- Three slender sensing pins stand in a gas stream. They need protection when the probe is pushed into a pipe, without being shut off from the flow.
- Datum: lower face of the sensor body, on its axis. Gas flows along x.
- Pins: 3 mm across, reaching 25 mm below the face, at (x, y) = (-2, 2), (0, -4) and (2, 2) mm.
- Sensor body: 22 mm across, with two round-ended slots open at the lower face. They are 7.2 mm wide and 11.1 mm high, with flat floors at y = ±9 mm.
- Everything must pass a 25 mm hole.
- Room: to 50 mm below the face.
- Load: 60 N sideways at the lower end.
- Dry gas, 20 bar, -40 to 130 °C; wiped with solvent.
- 1,500 needed each year.

A strip bent to a U protects the pins from below and from both sides, and leaves the flow direction open. It is laser cut from 2 mm 316L and bent with a 2 mm inside radius.

The legs are 18 mm apart, matching the slot floors, so the outside is 22 mm. Round tongues 7 mm wide lap 11 mm into the slots, which locate the guard for welding. Below the body the legs widen to 10 mm, then step back to 7 mm. The widest corners lie on a 24.2 mm circle and pass the hole. The pins reach x = ±3.5 mm, so none stands out past the legs.

The closed end is 41 mm below the face, and its inner side clears the pins by 14 mm.

Under 60 N the two legs work as a frame. Each takes about 640 N·mm on 7 x 2²/6 = 4.7 mm³, or about 140 MPa, below yield.

CAD program (FreeCAD, mm):

```python
"""Guard, from the outside of its closed end, z upward; the sensor body's lower face is at z = TIP_Z."""

import FreeCAD as App
import Part
from FreeCAD import Vector

TIP_Z = 41
GUARD_GAP, GUARD_W, GUARD_T, GUARD_R, GUARD_LAP, WING_W, WING_Z = 18, 7, 2, 2, 11, 10, 27


def round_bottomed_block(width, z, radius):
    block = Part.makeBox(2 * WING_W, width, 2 * TIP_Z, Vector(-WING_W, -width / 2, z))
    edges = [e for e in block.Edges
             if abs(e.CenterOfMass.z - z) < 0.01 and abs(e.CenterOfMass.x) < 0.01]
    return block.makeFillet(radius, edges)


outer = round_bottomed_block(GUARD_GAP + 2 * GUARD_T, 0, GUARD_R + GUARD_T)
inner = round_bottomed_block(GUARD_GAP, GUARD_T, GUARD_R)
channel = outer.cut(inner)

# The legs widen beside the pins, and end in round tongues
y = -GUARD_GAP
tongue_z = TIP_Z + GUARD_LAP - GUARD_W / 2
sides = Part.makePolygon([
    Vector(-GUARD_W / 2, y, tongue_z),
    Vector(-GUARD_W / 2, y, TIP_Z),
    Vector(-WING_W / 2, y, WING_Z),
    Vector(-GUARD_W / 2, y, WING_Z),
    Vector(-GUARD_W / 2, y, -GUARD_T),
    Vector(GUARD_W / 2, y, -GUARD_T),
    Vector(GUARD_W / 2, y, WING_Z),
    Vector(WING_W / 2, y, WING_Z),
    Vector(GUARD_W / 2, y, TIP_Z),
    Vector(GUARD_W / 2, y, tongue_z),
])
tongue = Part.Arc(
    Vector(GUARD_W / 2, y, tongue_z),
    Vector(0, y, TIP_Z + GUARD_LAP),
    Vector(-GUARD_W / 2, y, tongue_z),
).toShape()
outline = Part.Face(Part.Wire(sides.Edges + [tongue]))
legs = outline.extrude(Vector(0, 2 * GUARD_GAP, 0))

result = channel.common(legs)
Part.show(result)
```
